A dressing-table mirror stands on a moulded foot made of two boards. This is the lower one. 3,000 a year, painted white.

Datum: centre of the rear edge, on the desk top. The upper board's underside is 25 mm above the desk top. That board is 460 mm wide and 56 mm deep, its rear edge is flush with yours, and it should overhang your part to cast a shadow line.

Three countersunk 4 x 60 screws rise through both boards into the mirror frame, at 0 and ±140 mm, 10.5 mm in front of the rear edge. Nothing may stand proud underneath.

The mirror weighs about 60 N, and other parts keep it from tipping. Keep the foot within 70 mm of the rear edge, to leave the user her work surface. The shop's router reaches only from above.

MDF 25 mm thick gives the height in one board, takes a crisp moulding and paints well.

With a router that reaches only from above, each step of the moulding must be smaller than the one below. The foot is 472 x 62 mm and 8 mm high. A second step, 4 mm in, rises to 13 mm, and a neck, 13 mm in, goes on to 25 mm. Both steps are rounded 3 mm, and a 5 mm cove softens the foot of the neck. The neck is 446 x 49 mm, so the upper board overhangs it by 7 mm at the front and both ends.

The rear stays straight and plain, since it faces the wall. The front corners are rounded 16 mm in plan.

The screw holes are 4.5 mm, countersunk from below while that face is up, so the heads stay off the desk top.

The part in CadQuery (millimetres):

```python
"""Plinth."""

import cadquery as cq

THIN = 3
CLEAR = {3: 3.3, 3.5: 4, 4: 4.5}
HEAD = {3: 6, 3.5: 7, 4: 8}
PLINTH_W, PLINTH_D, PLINTH_H, PLINTH_R = 472, 62, 25, 16
STEP_H, OVOLO_H, OVOLO_IN, STEP_R, NECK_IN, COVE_R = 8, 13, 4, 3, 13, 5
FRAME_T = 15
PLINTH_SCREW_PITCH = 140
PLINTH_SCREWS = [(k * PLINTH_SCREW_PITCH, -THIN - FRAME_T / 2) for k in (-1, 0, 1)]


def board(width, depth, height, radius, inset=0):
    """A board with rounded front corners: its straight rear edge lies on the x axis."""
    return (
        cq.Workplane("XY", origin=(0, inset - depth, 0))
        .box(width - 2 * inset, depth - inset, height, centered=(True, False, False))
        .edges("|Z")
        .edges("<Y")
        .fillet(radius - inset)
    )


step = board(PLINTH_W, PLINTH_D, STEP_H, PLINTH_R).faces(">Z").edges("not >Y").fillet(STEP_R)
ovolo = board(PLINTH_W, PLINTH_D, OVOLO_H, PLINTH_R, OVOLO_IN).faces(">Z").edges("not >Y").fillet(STEP_R)
neck = board(PLINTH_W, PLINTH_D, PLINTH_H, PLINTH_R, NECK_IN)

# The cove runs round the foot of the neck, along the front and both ends
plinth = (
    step.union(ovolo)
    .union(neck)
    .edges(
        cq.selectors.BoxSelector(
            (-PLINTH_W / 2 + NECK_IN - 1, -PLINTH_D + NECK_IN - 1, OVOLO_H - 0.5),
            (PLINTH_W / 2 - NECK_IN + 1, -1, OVOLO_H + 0.5),
        )
    )
    .fillet(COVE_R)
)

# Screw holes, countersunk from below
underside = cq.Workplane(cq.Plane(origin=(0, 0, 0), xDir=(1, 0, 0), normal=(0, 0, -1)))
plinth = (
    plinth.copyWorkplane(underside)
    .pushPoints([(x, -y) for x, y in PLINTH_SCREWS])
    .cskHole(CLEAR[4], HEAD[4], 90)
)

result = plinth
```
